- Covers and holds a limit-sensor board on a flat of a moving strut's tube. Datum: the board's lower end, on the flat.
- Board: 130 × 9 × 0.8 mm. Two M2.5 threads in the tube lie under its holes, at 4 and 126 mm.
- A socket with its plug, 8.3 mm along the board, 4.3 mm wide and 7.3 mm high, stands on the board at 57 mm. The plug must go in and out with the cover on.
- The lead is 3 mm thick and leaves toward the lower end. The strut's swing must never pull on the plug.
- A nylon tie, 2.5 × 1 mm, is available.
- Indoor use, no load except the lead's tug.
- Volume: 180 a year.

Cover, board clamp and strain relief can be one piece if it may have undercuts. At 180 a year that points to printing in PA12 powder, with no tool to pay for.

The hood is a shallow box, 133.2 × 12.2 × 5.4 mm, with 1.3 mm walls and 0.3 mm of play round the board. Two 6.5 mm bosses reach down to the board's face, so that the hood's own screws can clamp the board as well. The rim ends 0.3 mm above the flat: if it met the flat just as the bosses meet the board, a boss printed 0.2 mm short would leave the board loose.

Over the socket I leave a window of 11.3 × 8 mm. The plug stands free in it.

The lead is tied down 38 mm away, which leaves length for a slack loop. There a round bar, 6 mm thick and 12 mm long, stands on two feet with a slot of 4 × 2 mm beneath for the tie. A groove along its top takes the lead, which stands 0.4 mm proud of the groove's edges so that the tie squeezes it.

The part in CadQuery (millimetres):

```python
"""Sensor hood. y runs up the strut, with the board's lower end at y = 73; the flat is at z = 0."""

import cadquery as cq

SENSOR_LEAD_D = 3
STRIP_Z = 73
STRIP_L = 130
STRIP_W = 9
STRIP_T = 0.8
STRIP_SCREWS = (77, 199)
STRIP_SOCKET = 130
HOOD_W, HOOD_H, HOOD_WALL, HOOD_BOSS, HOOD_PLAY = 12.2, 5.7, 1.3, 6.5, 0.3
HOOD_GAP = 0.3  # between rim and flat, so that the screws clamp the board
SADDLE_AT, SADDLE_D, SADDLE_L, SADDLE_SLOT = 92, 6, 12, (4, 2)  # the lead's jacket is tied into this saddle, with a slack loop from there to the plug
SOCKET_SIZE = (4.3, 8.3, 7.3)  # JST GH, four poles, with its plug
CLEAR = {2.5: 2.9, 3: 3.4, 4: 4.5, 5: 5.5, 6: 6.6}
ON_END = (True, True, False)
HOOD_FROM, HOOD_TO = STRIP_Z - HOOD_PLAY - HOOD_WALL, STRIP_Z + STRIP_L + HOOD_PLAY + HOOD_WALL
SADDLE_Z = HOOD_H + SADDLE_SLOT[1] + SADDLE_D / 2

middle = cq.Workplane("XY", origin=(0, (HOOD_FROM + HOOD_TO) / 2, 0))
hood = (
    middle.box(HOOD_W, HOOD_TO - HOOD_FROM, HOOD_H, centered=ON_END)
    .faces(">Z").edges().chamfer(0.8)
    .cut(middle.box(STRIP_W + 2 * HOOD_PLAY, STRIP_L + 2 * HOOD_PLAY, HOOD_H - HOOD_WALL, centered=ON_END))
    .cut(middle.box(HOOD_W, HOOD_TO - HOOD_FROM, HOOD_GAP, centered=ON_END))  # the rim stays clear of the flat
)

# bosses that clamp the board
screws = [(0, y) for y in STRIP_SCREWS]
bosses = cq.Workplane("XY", origin=(0, 0, STRIP_T)).pushPoints(screws).circle(HOOD_BOSS / 2).extrude(HOOD_H - HOOD_WALL)
holes = cq.Workplane("XY").pushPoints(screws).circle(CLEAR[2.5] / 2).extrude(HOOD_H)
hood = hood.union(bosses).cut(holes)

# the plug stands out through an open window, with its latch free
window = cq.Workplane("XY", origin=(0, STRIP_SOCKET, 0)).box(STRIP_W - 1, SOCKET_SIZE[1] + 3, HOOD_H, centered=ON_END)
hood = hood.cut(window)

# the saddle: a round bar on two feet; the lead stands 0.4 out of its groove, for the tie to squeeze
saddle = cq.Workplane("XY", origin=(0, SADDLE_AT, HOOD_H))
feet = saddle.box(SADDLE_D, SADDLE_L, SADDLE_Z - HOOD_H, centered=ON_END).cut(
    saddle.box(SADDLE_D, SADDLE_SLOT[0], SADDLE_Z - HOOD_H, centered=ON_END)
)
section = cq.Workplane("XZ", origin=(0, SADDLE_AT, SADDLE_Z))
groove = section.center(0, SADDLE_D / 2).slot2D(SADDLE_D, SENSOR_LEAD_D, 90).extrude(SADDLE_L / 2, both=True)
bar = (
    cq.Workplane("XZ", origin=(0, SADDLE_AT, SADDLE_Z))
    .circle(SADDLE_D / 2)
    .extrude(SADDLE_L / 2, both=True)
    .cut(groove)
)

result = hood.union(feet).union(bar)
```
